A finger presses this button 1.4 mm into a black bezel, and a 100 N shove must end on the bezel's floor without harm. Heights are from the mounting face, forward positive, at rest: the bezel's cup is 12.4 mm across at its 4.6 mm high mouth, with its floor at 2.5 mm and a thin lip inside it, 9.9 mm across at the floor and sloping in to 9.3 mm at its 2.8 mm high top; the plunger offers a 2.8 mm stem with a shoulder at 5.25 mm and a 2.1 mm end that is formed into a 2.6 mm head below 5.8 mm; a rubber boot's inner bead, 4.5 mm across round the stem, must be held down at 3.9 mm; and a light pipe with a 2.82 mm head, seated at 5.9 mm, shows in the middle. It works outdoors at -40 to 85 °C, may stand 8 mm high, and 200,000 are made a year.

Red polycarbonate is tough in the cold and takes a gloss from a polished cavity. It must be a UV-stabilised grade, since sunlight takes both the gloss and the toughness from a plain one.

The button is 11.9 mm across, about 0.25 mm a side inside the bezel, with a dome of 8.9 mm radius. Its skirt ends at 3.9 mm, so it lands on the floor after exactly 1.4 mm. It rests there on about 25 mm², and 100 N gives 4 MPa.

A central hub, 4.9 mm across, sits on the plunger's shoulder and presses the rubber bead with its end face. A countersink takes the plunger's formed head, and a 2.9 mm recess above it seats the light pipe.

The hub's two bores are 2.88 and 2.18 mm, 0.04 mm a side wider than the stem and the end that enter them. At the plunger's own 2.8 and 2.1 mm there would be no clearance, and with moulding scatter some pieces would jam short of the shoulder or strain the hub. The formed head still overlaps the smaller bore by 0.21 mm a side.

Between hub and skirt the piece is cored out to a wall of about 1 mm, which limits sink marks in the dome. The skirt's inner edge is rounded to pass the lip. The gate is sunk 0.4 mm into the skirt's foot, where its stub can't touch the bezel.

The model, in CadQuery:

```python
"""Button."""

from math import radians, sqrt, tan
import cadquery as cq

DRAFT = tan(radians(0.6))
FIT = 0.04  # a side, of the hub's bores on the plunger
GATE_DEPTH, GATE_H = 0.4, 0.45  # of the recesses that sink the gates' stubs
STEM_R = 1.4
RIVET_R = 1.05
STEM_TOP = 5.25
RIVET_TOP = 5.8
RIVET_HEAD = 0.25
BUTTON_R = 5.95
DOME_R = 8.9
DOME_TOP = 7.1
LENS_R = 1.45
BUTTON_WALL, SKIRT_END, BUTTON_HUB_R = 1.0, 3.9, 2.45  # the hub ends with the skirt, on the boot's inner bead
LENS_SEAT = RIVET_TOP + 0.1


def sink_gate(part, r, z):
    """Cuts a flat into the lower rim of the part, on +y."""
    gate = cq.Workplane("XY", origin=(0, r - GATE_DEPTH, z + GATE_H - 1)).box(2 * r, 1, 1, centered=(True, False, False))
    return part.cut(gate)


def rivet_head():
    """Outline of the plunger's staked end, and of the countersink that it fills."""
    rim = RIVET_TOP - 0.15
    return [(RIVET_R, rim - RIVET_HEAD), (RIVET_R + RIVET_HEAD, rim), (RIVET_R + RIVET_HEAD, RIVET_TOP)]


def on_dome(x, r):
    """Point at x on the dome of radius r."""
    return x, DOME_TOP - DOME_R + sqrt(r**2 - x**2)


# the drafted skirt meets the dome at the rim
slope = 4 * DRAFT / (DOME_TOP - SKIRT_END)
base_r = BUTTON_R + slope * (SKIRT_END - DOME_TOP + DOME_R)  # of the skirt's cone, level with the dome's centre
rim_h = (base_r * slope + sqrt(DOME_R**2 * (1 + slope**2) - base_r**2)) / (1 + slope**2)
rim_r, rim_z = base_r - slope * rim_h, DOME_TOP - DOME_R + rim_h

skirt_r = BUTTON_R - BUTTON_WALL
button = (
    cq.Workplane("XZ")
    .moveTo(rim_r, rim_z)
    .threePointArc(on_dome((rim_r + LENS_R) / 2, DOME_R), on_dome(LENS_R, DOME_R))
    .lineTo(LENS_R, LENS_SEAT)
    .lineTo(RIVET_R + RIVET_HEAD, LENS_SEAT)
    .lineTo(*rivet_head()[1])
    .lineTo(RIVET_R + FIT, rivet_head()[0][1] + FIT)  # still on the head's 45 degree cone
    .lineTo(RIVET_R + FIT, STEM_TOP)
    .lineTo(STEM_R + FIT, STEM_TOP)
    .lineTo(STEM_R + FIT, SKIRT_END)
    .lineTo(BUTTON_R, SKIRT_END)
    .close()
    .revolve(360, (0, 0, 0), (0, 1, 0))
    .edges(cq.selectors.BoxSelector((-1, -1, rim_z - 0.01), (1, 1, rim_z + 0.01)))
    .fillet(0.3)
)
hollow = (  # between hub and skirt
    cq.Workplane("XZ")
    .moveTo(BUTTON_HUB_R, 0)
    .lineTo(skirt_r, 0)
    .lineTo(*on_dome(skirt_r, DOME_R - BUTTON_WALL))
    .threePointArc(
        on_dome((skirt_r + BUTTON_HUB_R) / 2, DOME_R - BUTTON_WALL),
        on_dome(BUTTON_HUB_R, DOME_R - BUTTON_WALL),
    )
    .close()
    .revolve(360, (0, 0, 0), (0, 1, 0))
    .edges(cq.selectors.BoxSelector((-1, -1, 1), (1, 1, DOME_TOP)))
    .fillet(0.3)
)
button = button.cut(hollow)
button = button.edges("<Z").sort(lambda e: e.radius())[1:3].fillet(0.25)  # these edges pass the boot and the staked lip
button = sink_gate(button, BUTTON_R, SKIRT_END)

result = button
```
